Design the base of a pluggable network module; it carries every other part. In mm: x rearward from the head's back, y from mid-plane, z up from the base's lowest face.

- Head: sits on z 1.5 ahead of x 0; its shield's hooks at x −12.6…−10.2, y ±5, pull 12.5 N forward.
- Grip, on the bail: 9.6 wide, z 0…2.55, back at x −13.85.
- Jack lugs: x −1.55…−0.03, y ±5.55…6.4, z 8.7…10.9, pulling 50 N forward.
- Sleeve: slides on from the rear; inside 13.0 wide, z 2.9…11.0; lips reach in under the floor to y ±5.2 at x 9.1…39.4; side tabs at x 29…36.2, from z 5.2 up, are pressed in to lock it.
- Cage stop: x 3.45.
- Board: 11 wide, underside z 4.95, side notches of radius 0.9 about x 22, y ±5.5, M1.6 screw at x 37.4; nothing below it behind x 40.6.
- Chip pad: 5 square at x 26.5, 0.8 thick under the board.
- Latch rocker: 3.2 wide, Ø1.2 trunnions to y ±2.5 at x 17, z 3.7, taking 90 N rearward; its tail lifts with 36 N at x 20.3, z 4.0.
- Slider: 6.6 wide, z 0.7…1.4, travels 4.6 forward. Its root ends at x −3; a fork 5.5 wide runs on to a shoe whose front is at x 2.4. There the fork's cheeks rise through the floor, reaching back to x 6, and ride on it with skids out to y ±3.55. Detent barbs reach y ±3.85 at x −11.8, and a neck 2.4 wide dips from x −7.8 to z 0 at x −13.

We need 300,000 yearly.

One piece has to give thin walls, bearing seats and a heat path, 300,000 times a year. I choose hot-chamber zinc die casting, nickel plated, with the M1.6 thread tapped afterwards.

The walls taper from 0.78 mm at the floor to 0.59 at the rim, with 0.5° of draft outside and 1° inside. A lead-in at the rear end guides the sleeve on.

The trunnion seats are open at the top, so the rocker goes in from above, tilted, with its tail first under a cast bridge. The bridge then takes the tail's 36 N. It spans 3.4 mm and is 1.3 wide and 0.65 thick: 36 × 3.4 / 8 / 0.0915 = 167 MPa, under zinc's 220 or so.

Notches in the walls catch the jack's lugs, so the cable's pull goes straight into the casting. Two lugs under the floor meet the cage at x 3.45. A pedestal rises to the chip pad, ledges and a boss carry the board, and a peg in the slider's channel ends its stroke.

CAD program (CadQuery, mm):

```python
"""Base."""

from math import radians, tan
import cadquery as cq

BODY_H = 8.5
REAR = 51
UNDER = 2.7
TOP = UNDER + BODY_H
STOP_X = REAR - 47.55
BASE_END = REAR - 10.4
CARD_T = 1
CARD_Z = UNDER + 2.25
BAND_H = 1.5
BEND_R, SLOT, PLAY = 0.25, 0.4, 0.1  # inside bend radius, width of punched slots, running play a side
JACK_BACK = -4.1
LUG_X = (-1.55, -0.03)
LUG_Z = (8.7, 10.9)
DRAFT = 0.5
GRIP_X1 = -13.85
SHIELD_T = 0.25
HOOK_X, HOOK_Y = (-12.6, -10.2), (5, 5.9)  # hooks round the base
SLEEVE_T = 0.2
LOCK_X = (29, 36.2)
LOCK_Z = (5.2, 6.8)
LIP_X = (9.1, 39.4)
LIP_Y = 5.2
BAND_W, BAND_X, BAND_RAKE, NECK_Z = 13.4, (-14.3, -1), 0.1, 1.9
BASE_W, WALL_IN, WALL_X, FLOOR_Z, BULKHEAD_X = 12.86, 5.65, JACK_BACK + 0.05, 3.55, -1.6
SLEEVE_GAP, LEAD_L, LEAD = 0.06, 1.2, 0.2  # room over the walls and the lips, and the lead-in at the rear end
BAY_Y, CHANNEL_Z, CHINK = 5.4, 0.6, (-10, 1.2, 0.35)
SCREW_X, BOSS_D, PHY_X, KEY_X, KEY_D, LEDGE_L = 37.4, 3.4, 26.5, 22, 1.6, 2.4
LEDGE_X = (KEY_X - LEDGE_L / 2, BASE_END - LEDGE_L)
END_GAP = 0.7  # the end wall stays below the chip parts on the board's underside
PAD = 5
PAD_T = 1
PAD_SQUEEZE = 0.2
STROKE = 4.6
PIVOT, TRUNNION_D, TRUNNION_Y, ROCKER_W = (17, 3.7), 1.2, 2.5, 3.2
BRIDGE_X, BRIDGE_Z = (19.4, 20.7), (4.05, 4.7)  # lies over the rocker's tail and keeps the trunnions in their seats
SLIDER_Z, SLIDER_T, SLIDER_W, ROOT_X, ROOT_W = 0.7, 0.7, 5.5, (-4.5, -3), 6.6
NECK_W = 2.4
SHOE_X = 2.9
SHOE_D = 1
YOKE_X = (2.15, 3.4)
SKID_X = 6
BARB = 0.55
BARB_ANGLE = 50
DETENT_X = -12.3
BOARD_W = 11


def block(x0, x1, y0, y1, z0, z1):
    """A box by its faces."""
    return cq.Workplane(origin=(x0, y0, z0)).box(x1 - x0, y1 - y0, z1 - z0, centered=False)


def side(y):
    """The x-z plane at y; it extrudes toward -y."""
    return cq.Workplane("XZ", origin=(0, y, 0))


drilled = True

half, wall_top, lip_top = BASE_W / 2, TOP - SLEEVE_T - SLEEVE_GAP, UNDER + SLEEVE_T + SLEEVE_GAP
rise, slot_y, yoke_y = wall_top - FLOOR_Z, ROCKER_W / 2 + PLAY, SLIDER_W / 2 + PLAY
channel, relief, catch = ROOT_W / 2 + PLAY, ROOT_W / 2 + BARB + PLAY, 1 / tan(radians(BARB_ANGLE))
hook_x = (HOOK_X[0] - PLAY, HOOK_X[1] + SLOT)

# Band under the head; the grip lies in a bay of its front, and the shield's hooks pass the bail's pull to its slots
base = (
    block(BAND_X[0], 0, 0, BAND_W / 2, 0, BAND_H)
    .edges("|Z and <X and >Y").fillet(1)
    .cut(block(BAND_X[0], GRIP_X1 + 0.05, 0, BAY_Y, 0, BAND_H))
    .cut(block(BAND_X[0], ROOT_X[0] - 2.5, 0, NECK_W / 2 + 2 * PLAY, 0, BAND_H))  # the slider's neck bends down into it
    .cut(block(*hook_x, HOOK_Y[0] - SHIELD_T - 0.15, HOOK_Y[0] + BEND_R, 0, BAND_H))
    .faces("<Z").edges(">Y").chamfer(0.25)
)

# Tray, and the neck that joins it to the band
tray = (
    cq.Workplane("YZ", origin=(WALL_X, 0, 0))
    .polyline([(0, BAND_H), (half, BAND_H), (half, FLOOR_Z), (half - rise * tan(radians(DRAFT)), wall_top),
               (WALL_IN + rise * tan(radians(2 * DRAFT)), wall_top), (WALL_IN, FLOOR_Z), (0, FLOOR_Z)])
    .close()
    .extrude(BASE_END - WALL_X)
    .edges(cq.selectors.NearestToPointSelector(((WALL_X + BASE_END) / 2, WALL_IN, FLOOR_Z)))
    .fillet(0.4)
)
neck = (
    side(BAND_W)
    .polyline([(BAND_X[1], 0), (BASE_END, 0), (BASE_END, UNDER), (0, UNDER), (BAND_X[1] + BAND_RAKE, NECK_Z)])
    .close()
    .extrude(BAND_W)
)
jack_room = (  # room for the back of the jack
    side(WALL_IN)
    .polyline([(WALL_X, BAND_H), (BULKHEAD_X - 0.5, BAND_H), (BULKHEAD_X, BAND_H + 0.8),
               (BULKHEAD_X, CARD_Z), (WALL_X, CARD_Z)])
    .close()
    .extrude(WALL_IN)
)
base = base.union(tray).cut(neck).cut(jack_room)

# Stop lug against the cage, and the cheek that seats the rocker's trunnion
seat = (
    side(TRUNNION_Y + PLAY)
    .center(PIVOT[0] + 0.02, PIVOT[1] + 1.03)
    .slot2D(2 + TRUNNION_D + PLAY, TRUNNION_D + PLAY, 90)
    .extrude(TRUNNION_Y + PLAY)
)
base = (
    base.union(block(YOKE_X[0], STOP_X, yoke_y, 4.2, UNDER - 0.7, UNDER))
    .union(block(PIVOT[0] - 1.5, PIVOT[0], slot_y, TRUNNION_Y + PLAY, FLOOR_Z, PIVOT[1] + 0.3))
    .union(block(PIVOT[0], BRIDGE_X[1], slot_y, TRUNNION_Y + PLAY, FLOOR_Z, BRIDGE_Z[1]))
    .cut(seat)
)

# Board ledges, screw boss, end wall, heat pedestal and board key
for x in LEDGE_X:
    base = base.union(block(x, x + LEDGE_L, WALL_IN - 0.45, half - 0.3, FLOOR_Z, CARD_Z))
boss = cq.Workplane(origin=(SCREW_X, 0, FLOOR_Z)).circle(BOSS_D / 2).extrude(CARD_Z - FLOOR_Z)
key = cq.Workplane(origin=(KEY_X, BOARD_W / 2, FLOOR_Z)).circle(KEY_D / 2).extrude(CARD_Z + CARD_T - FLOOR_Z)
base = (
    base.union(boss)
    .union(block(BASE_END - 0.8, BASE_END, 0, half - 0.3, FLOOR_Z, CARD_Z - END_GAP))
    .union(block(PHY_X - PAD / 2, PHY_X + PAD / 2, 0, PAD / 2, FLOOR_Z, CARD_Z - PAD_T + PAD_SQUEEZE))
    .union(key)
)

# Channel of the slider with the detent's pawl, slot and bridge of the rocker, and the peg that ends the stroke both ways
pawl = DETENT_X - 0.03 + PLAY * catch
detent = (
    cq.Workplane(origin=(0, 0, CHANNEL_Z))
    .polyline([(pawl, channel), (pawl + 2, channel), (pawl + 1.1, relief), (pawl + BARB * catch, relief)])
    .close()
    .polyline([(BAND_X[0], channel), (pawl - 0.35, channel), (pawl - 1.3, relief), (BAND_X[0], relief)])
    .close()
    .extrude(CARD_Z)
)
base = (
    base.cut(block(BAND_X[0], ROOT_X[1] + 2 * PLAY, 0, channel, CHANNEL_Z, CHANNEL_Z + CARD_Z))
    .cut(block(ROOT_X[1], SKID_X + PLAY, 0, yoke_y, CHANNEL_Z, CHANNEL_Z + CARD_Z))
    .cut(block(SKID_X, BRIDGE_X[1] + 2 * PLAY, 0, slot_y, CHANNEL_Z, CHANNEL_Z + CARD_Z))
    .cut(detent)
    .union(block(*BRIDGE_X, 0, slot_y, *BRIDGE_Z))
    .union(block(ROOT_X[1] + PLAY, SHOE_X - SHOE_D / 2 - STROKE, 0, ROCKER_W / 2, CHANNEL_Z, SLIDER_Z + SLIDER_T))
)

# Rebates for the shield's hook and the sleeve's lip; notches for the jack's lug and the sleeve's tab
lip = (
    cq.Workplane("YZ", origin=(LIP_X[0] - 0.05, 0, 0))
    .polyline([(LIP_Y - 0.2, UNDER), (half, UNDER), (half, lip_top + 0.2), (half - 0.2, lip_top), (LIP_Y - 0.2, lip_top)])
    .close()
    .extrude(BASE_END)
)
base = (
    base.cut(block(*hook_x, HOOK_Y[0], HOOK_Y[1] + PLAY, 0, 0.33))
    .cut(lip)
    .cut(block(LUG_X[0] - PLAY / 2, 1.5, WALL_IN, BAND_W / 2, LUG_Z[0] - PLAY, TOP))
    .cut(block(LOCK_X[0] - 0.05, LOCK_X[1] + 0.05, WALL_IN, BAND_W / 2, LOCK_Z[0] - PLAY, TOP))
    .cut(block(CHINK[0] - CHINK[1] / 2, CHINK[0] + CHINK[1] / 2, HOOK_Y[1] + PLAY, BAND_W / 2, BAND_H - CHINK[2], BAND_H))
)

# Lead-in for the sleeve: over the wall, over the sleeve's lip and along the side
lead_z = (
    side(half)
    .polyline([(BASE_END - LEAD_L, wall_top), (BASE_END, wall_top - 2 * LEAD), (BASE_END, wall_top)])
    .close()
    .polyline([(BASE_END - LEAD_L, lip_top), (BASE_END, lip_top), (BASE_END, lip_top + LEAD)])
    .close()
    .extrude(half - LIP_Y + 0.2)
)
lead_y = (
    cq.Workplane()
    .polyline([(BASE_END - LEAD_L, half), (BASE_END, half - LEAD), (BASE_END, half)])
    .close()
    .extrude(TOP)
)
base = base.cut(lead_z).cut(lead_y)

base = base.cut(block(BAND_X[0], BASE_END, -BAND_W / 2, 0, 0, TOP)).mirror("XZ", union=True)
if drilled:
    base = base.cut(cq.Workplane(origin=(SCREW_X, 0, 0)).circle(0.8).extrude(TOP))  # M1.6

result = base
```
